This upright screw raises and lowers a toy forklift's fork and must hold it with the motor off. Heights are from the screw's foot, angles from +x, anticlockwise from above.

The fork's nut has five short right-hand teeth at 5 mm pitch, with flanks of 25 degrees, reaching in to 9.6 mm from the axis. They are ABS. At the bottom of travel the lowest tooth's leading end stands at 4.6 mm and 148 degrees. At the top the highest tooth's end stands at 165.0 mm and 182 degrees. The fork must stop there without jamming, under full motor torque, 0.05 N m.

The foot sits on a drive gear's plug: 14.4 mm across, 7 mm long, narrowing by 0.6 degrees a side, with 2 mm grooves at ±90 degrees. At the top a fixed journal, 14.0 mm across and 7 mm long, hangs from a collar at 171 mm.

Lifting force is about 6 N at 125 rpm, dry. We need 50,000 a year.

Holding without a brake needs a shallow thread. At 24 mm outside and 18 mm root, the 5 mm pitch climbs at about 4 degrees, well below the friction angle of plastic on plastic, about 11 degrees. Acetal slides well on the ABS teeth, and a long coarse thread is quickest to mould, parted along its axis. Crests are rounded.

The length is 34 turns, 170 mm, which leaves 1 mm under the top collar. A solid bar this thick would sink and warp, so a tapered hollow runs in from each end to a 2.4 mm web in the middle. The wall under the thread is 1.8 mm at the ends and about 2.7 mm at the web. The hollows also do the joining: the lower one has two keys for the drive plug, and the upper one turns on the journal with 0.4 mm of play.

The groove is filled in for up to a quarter turn beyond the two tooth positions. Each tooth meets a square face, so the stop takes torque without wedging the thread.

CAD program (CadQuery, mm):

```python
"""Lead screw."""

from math import radians, tan
import cadquery as cq

DRAFT = 0.6
SLOPE = tan(radians(DRAFT))
PLY = 3
BASE_Z = 16
BASE_TOP = BASE_Z + PLY
SCREW_D = 24
SCREW_ROOT = 18
LEAD = 5
TURNS = 34
CREST = 1.1
CREST_ROUND = 0.7
FLANK = 25
COLLAR_H = 1.2
SCREW_L = LEAD * TURNS
SCREW_BORE = 14.4
SCREW_WEB = 2.4
KEY_W = 2
KEY_R = 5.8
THRUST = 0.5
FOOT_H = 5.5
SCREW_Z = BASE_TOP + THRUST + FOOT_H
FORK_Z = 167.5
NUT_TEETH = 5
NUT_ARC = 34
SCREW_TURN = -75
NUT_START = 270 - NUT_ARC / 2
FIRST_TOOTH = (SCREW_Z - FORK_Z + LEAD * (NUT_START + 180 - SCREW_TURN) / 360) % LEAD - 2 * LEAD
LIFT_RANGE = [-112.5, 27.5]


def ridge_half(r):
    """Half the height of the thread's ridge at radius r."""
    return CREST / 2 + (SCREW_D / 2 - r) * tan(radians(FLANK))


def threaded_bar():
    """Right-hand single-start vee thread; the crest crosses +x at each whole lead."""
    foot, crest = SCREW_ROOT / 2 - 0.3, SCREW_D / 2
    ridge = (
        cq.Sketch()
        .polygon([
            (foot, -ridge_half(foot)),
            (crest, -CREST / 2),
            (crest, CREST / 2),
            (foot, ridge_half(foot)),
            (foot, -ridge_half(foot)),
        ])
        .vertices(">X")
        .fillet(CREST_ROUND)
    )
    helix = cq.Wire.makeHelix(LEAD, 2 * LEAD, SCREW_ROOT / 2)
    turn = cq.Workplane("XZ").placeSketch(ridge).sweep(cq.Workplane(obj=helix), isFrenet=True)
    lead = (
        cq.Workplane("XY")
        .cylinder(4 * LEAD, SCREW_ROOT / 2)
        .rotate((0, 0, 0), (0, 0, 1), 90)
        .union(turn.rotate((0, 0, 0), (0, 0, 1), 180).translate((0, 0, -LEAD / 2)))
        .intersect(cq.Workplane("XY").box(2 * SCREW_D, 2 * SCREW_D, LEAD, centered=(True, True, False)))
    )
    bottom = lead.faces("%PLANE").faces("<Z").val()
    top = lead.faces("%PLANE").faces(">Z").val()
    sides = lead.faces("not %PLANE").vals()
    skin = [f.moved(cq.Location((0, 0, k * LEAD))) for k in range(TURNS) for f in sides]
    shell = cq.Shell.makeShell([bottom, *skin, top.moved(cq.Location((0, 0, SCREW_L - LEAD)))])
    return cq.Workplane(obj=cq.Solid.makeSolid(shell))


def keyed_bore(depth):
    """The screw's bore at that depth from its foot: round, with a key on +y and -y."""
    key_y = KEY_R - depth * SLOPE + 3 / 2
    return (
        cq.Sketch()
        .circle(SCREW_BORE / 2 - depth * SLOPE)
        .push([(0, key_y), (0, -key_y)])
        .rect(KEY_W + 2 * depth * SLOPE, 3, mode="s")
        .clean()
    )


def screw_hollows():
    """The two hollows, one from each end to the web in the middle; the upper one is the top bearing."""
    deep = (SCREW_L - SCREW_WEB) / 2
    lower = (
        cq.Workplane("XY")
        .placeSketch(keyed_bore(0), keyed_bore(deep).moved(cq.Location((0, 0, deep))))
        .loft(ruled=True)
    )
    upper = cq.Workplane(
        obj=cq.Solid.makeCone(SCREW_BORE / 2 - deep * SLOPE, SCREW_BORE / 2, deep, cq.Vector(0, 0, SCREW_L - deep))
    )
    return lower, upper


def groove_end(lift, tooth, way):
    """Closes the groove against that tooth's end, upward (way 1) or downward, as far as the mould's parting.
    The tooth meets it square on and takes no thrust, so the fork can't jam at either end."""
    face = (NUT_START + NUT_ARC * (way > 0) - SCREW_TURN + 360 * lift / LEAD) % 360
    z = FORK_Z + lift + FIRST_TOOTH - tooth * LEAD + LEAD * NUT_ARC / 360 * (way > 0) - SCREW_Z
    arc = way * (90 - face) % 180
    foot, top, half = SCREW_ROOT / 2 - 0.6, SCREW_D / 2 - 0.3, LEAD / 2 - 0.2
    helix = cq.Wire.makeHelix(LEAD, LEAD * arc / 360, SCREW_ROOT / 2)
    dog = (
        cq.Workplane("XZ")
        .polyline([(foot, -half), (top, -half), (top, half), (foot, half)])
        .close()
        .sweep(cq.Workplane(obj=helix), isFrenet=True)
    )
    back = arc * (way < 0)
    return dog.rotate((0, 0, 0), (0, 0, 1), face - back).translate((0, 0, z - LEAD * back / 360))


root, reach = SCREW_ROOT / 2 + 0.1, (SCREW_D - SCREW_ROOT) / 2 + 1
end_chamfer = (
    cq.Workplane("XZ")
    .polyline([(root, SCREW_L), (root + reach, SCREW_L - reach), (root + reach, SCREW_L + 1), (root, SCREW_L + 1)])
    .close()
    .revolve(360, (0, 0, 0), (0, 1, 0))
)
collar = cq.Workplane("XY").circle(SCREW_D / 2 + 0.1).extrude(COLLAR_H)
lower, upper = screw_hollows()
screw = (
    threaded_bar()
    .union(groove_end(LIFT_RANGE[0], NUT_TEETH - 1, -1), clean=False)
    .union(groove_end(LIFT_RANGE[1], 0, 1), clean=False)
    .union(collar, clean=False)
    .cut(end_chamfer, clean=False)
    .cut(lower, clean=False)
    .cut(upper, clean=False)
)

result = screw
```
